A fitter sets the gear play in a closed gearbox by turning two eccentric sleeves together from outside. Please design the spindle that links them.

Measure z from the inner gearbox datum. The sleeves' floors are 4 thick under the bearings but 3 in the middle, where they lie at z = 6 to 9 and 123.5 to 126.5; each has a D-shaped hole there, 12 across with its flat 4.5 from the axis. Between them the spindle passes through a gear shaft with a 14 bore. It leaves the box through a 12.2 hole whose outer face is at z = 132.5, with a 15 × 3 recess there for a 12 × 2 O-ring. A 5 mm lever with a D hole 0.05 wider all round lies on that face and is clamped once set.

Both sleeves and the lever must keep the same clocking. The spindle goes in last, from outside, and must not work its way in or out. Allow 15 N m. Oil inside; 1,200 a year, three per robot.

Everything on this spindle shares one round and one flat, so bright C45 bar sawn to 134.5 mm is most of the part. It is ground to 11.96, which slides in the 12 mm holes.

Two flats, 4.46 from the axis, are milled in one set-up so that sleeves and lever are clocked alike. The long one runs from the inner end to z = 126.6 and serves both sleeves. The short one starts at z = 132.4 and serves the lever.

The 5.8 mm between them stays fully round. It gives the O-ring an unbroken surface. It also cannot pass either D hole, so the spindle is captive between the outer sleeve and the lever.

Both ends taper by 0.4 mm a side, the inner one over 1 mm and the outer one over 3 mm, to find the second sleeve unseen and to take the lever easily. The outer end stands 3.5 mm beyond the lever.

The inner taper is the shorter because the inner sleeve's hole ends at z = 9. A 3 mm taper would end at z = 9.5, so the full round would never enter that hole. The inner sleeve could then turn about 1.9° on the spindle, against 0.9° for the outer one, and the two would not keep the same clocking. The 1 mm taper ends at z = 7.5, which puts 1.5 mm of full round in the hole and gives both sleeves the same 0.9°.

CAD program (FreeCAD, mm):

```python
"""Setting spindle. Its long flat clocks both sleeves, and its short one the lever. The land between carries the O-ring, and lies captive between sleeve and lever."""

import FreeCAD as App
import Part
from FreeCAD import Vector

SLIP = 0.04
SHIM = 0.5
PINION_CUPS = (10, 122)
ECCENTRIC_FLOOR = 4
ECCENTRIC_SEATS = (PINION_CUPS[0] - ECCENTRIC_FLOOR, PINION_CUPS[1] + SHIM + ECCENTRIC_FLOOR)
SETTING_FACE = sum(ECCENTRIC_SEATS)
SPINDLE_D = 12
SPINDLE_FLAT = 4.5
LEVER_T = 5
SHAFT_LEAD = (0.4, 3)
TIP_LEAD = 1  # the inner taper's length: short, so that the full round enters the inner sleeve's hole

SPINDLE_ENDS = (ECCENTRIC_SEATS[0] + 0.5, SETTING_FACE + LEVER_T + SHAFT_LEAD[1] + 0.5)


def tapered_ends(d, front, rear):
    less, length = SHAFT_LEAD
    r = d / 2
    tip = Part.makeCone(r - less, r, TIP_LEAD, Vector(0, 0, front))
    shaft = Part.makeCylinder(r, rear - length - front - TIP_LEAD, Vector(0, 0, front + TIP_LEAD))
    tail = Part.makeCone(r, r - less, length, Vector(0, 0, rear - length))
    return shaft.multiFuse([tip, tail]).removeSplitter()


tip_z, end = SPINDLE_ENDS
spindle = tapered_ends(SPINDLE_D - SLIP, tip_z, end)
for z0, z1 in ((tip_z - SPINDLE_D, ECCENTRIC_SEATS[1] + 0.1), (SETTING_FACE - 0.1, end + SPINDLE_D)):
    spindle = spindle.cut(Part.makeBox(
        SPINDLE_D / 2 + SLIP - SPINDLE_FLAT, 2 * SPINDLE_D, z1 - z0,
        Vector(-SPINDLE_D / 2, -SPINDLE_D, z0)))

result = spindle
Part.show(result)
```
